A small circuit board has to stand beside the motor in a camera's sealed tilt drive. The drive's frame offers a vertical face with two M3 threads, 5.5 mm each side of centre; the point midway between them is the datum. The board's four M2.5 screws are 12.5 mm each side, one pair level with the datum and one pair 23 mm above it. Its back must stand 5.5 mm off the frame's face. From 8 mm above the datum upwards, the motor's side stands 0.5 mm proud of that face and must not be touched. The load is the board's own weight under road shock, plus about 20 N when leads are plugged in from above. We build 100 a year.

Only 5 mm is left between motor and board, so the carrier is a flat fork, milled from both sides in bare 6061-T6.

The foot is 4.5 mm thick and screwed to the frame with two countersunk M3 screws, whose heads lie flush because the board covers them. It ends 6 mm above the datum, short of the motor. Two arms, 6 mm wide, rise from it to the upper board screws. They are 3.5 mm thick and stepped back 1 mm, so they pass 0.5 mm clear of the motor.

Round pads 1 mm high at the four M2.5 threads hold the board's soldered back off the metal. The threads go right through. When a lead is pushed in from above, the force runs straight down the arms into the foot.

CAD program (build123d, mm):

```python
"""Board carrier. A fork under the tilt board, drawn in the board's axes: the origin is the middle of the board's back, x points down and z away from the frame, so the datum midway between the frame's two M3 threads lies at (17, 0, -5.5). Its foot is screwed to the drive's frame, and its arms stand clear of the motor."""

from build123d import *

LEAD_IN = 0.4
PITCH = {2.5: 0.45, 3: 0.5, 4: 0.7, 5: 0.8, 6: 1, 8: 1.25, 10: 1, 20: 1.5}
CORE = {2.5: 2.05, 3: 2.5, 4: 3.3, 5: 4.2, 6: 5, 8: 6.8, 10: 9, 20: 18.5}
CLEAR = {2.5: 2.9, 3: 3.4, 4: 4.5, 5: 5.5, 6: 6.6, 8: 9}
SINK = {3: 6.8, 5: 11.3}  # ISO 10642 heads
MID_R = 5
HOUSING_W = 34
TILT_BOARD_L = 40
TILT_BOARD_X = -22.5
TILT_BOARD_Z = 44.5
TILT_HOLES = ((-6, 17), 12.5)
RACK_BAR, RACK_T, RACK_PAD, RACK_FOOT, RACK_SCREW_Y = 6, 3.5, 1, 33.5, 5.5
DOWN = (Align.CENTER, Align.CENTER, Align.MAX)


def on(points, z):
    return [(x, y, z) for x, y in points]


def drill(d, depth):
    Cylinder(d / 2, depth, align=DOWN, mode=Mode.SUBTRACT)


def tap(d, depth, through=False):
    drill(d, depth)
    if not through:
        drill(CORE[d], depth + 3 * PITCH[d])


def mouth(d, width=LEAD_IN):
    Cone(d / 2, d / 2 + width, width, align=DOWN, mode=Mode.SUBTRACT)


def countersink(d, depth):
    drill(CLEAR[d], depth)
    mouth(CLEAR[d], (SINK[d] - CLEAR[d]) / 2)


def outline(*points):
    """A polygon; a third number rounds that corner."""
    with BuildSketch() as s:
        area = sum(a[0] * b[1] - a[1] * b[0] for a, b in zip(points, points[1:] + points[:1]))
        Polygon(*[p[:2] for p in points][::1 if area > 0 else -1], align=None)
        for x, y, r in (p for p in points if len(p) > 2):
            fillet(s.vertices().sort_by_distance((x, y, 0))[0], r)
    return s.sketch


def prism(sketch, start, end, plane=Plane.XY, mode=Mode.ADD):
    """Extrudes a sketch between two heights over a plane."""
    extrude(plane.offset(start) * sketch, end - start, dir=plane.z_dir, mode=mode)


def oblong(x0, x1, y0, y1, r=0):
    return outline(*[(x, y, r) if r else (x, y) for x, y in ((x0, y0), (x1, y0), (x1, y1), (x0, y1))])


TILT_BOARD_SCREWS = [(x, k * TILT_HOLES[1]) for x in TILT_HOLES[0] for k in (-1, 1)]
RACK_SCREWS = [(TILT_HOLES[0][1], k * RACK_SCREW_Y) for k in (-1, 1)]
RACK_SOLE = TILT_BOARD_X + HOUSING_W / 2

(top, low), y = TILT_HOLES
inner, outer, foot, half = y - RACK_BAR / 2, y + RACK_BAR / 2, TILT_BOARD_Z - RACK_FOOT, RACK_BAR / 2
fork = outline((low + 4, -outer, 2), (low + 4, outer, 2), (top - half, outer, 2), (top - half, inner, 2), (foot, inner, MID_R), (foot, -inner, MID_R),
               (top - half, -inner, 2), (top - half, -outer, 2))
with BuildPart() as p:
    prism(fork, -RACK_PAD - RACK_T, -RACK_PAD)
    prism(fork & oblong(foot, TILT_BOARD_L, -outer, outer), RACK_SOLE, -RACK_PAD)
    with Locations(*TILT_BOARD_SCREWS):
        Cylinder(2.6, RACK_PAD, align=DOWN)
        tap(2.5, -RACK_SOLE, through=True)
    with Locations(*on(RACK_SCREWS, -RACK_PAD)):
        countersink(3, -RACK_SOLE)

result = p.part
```
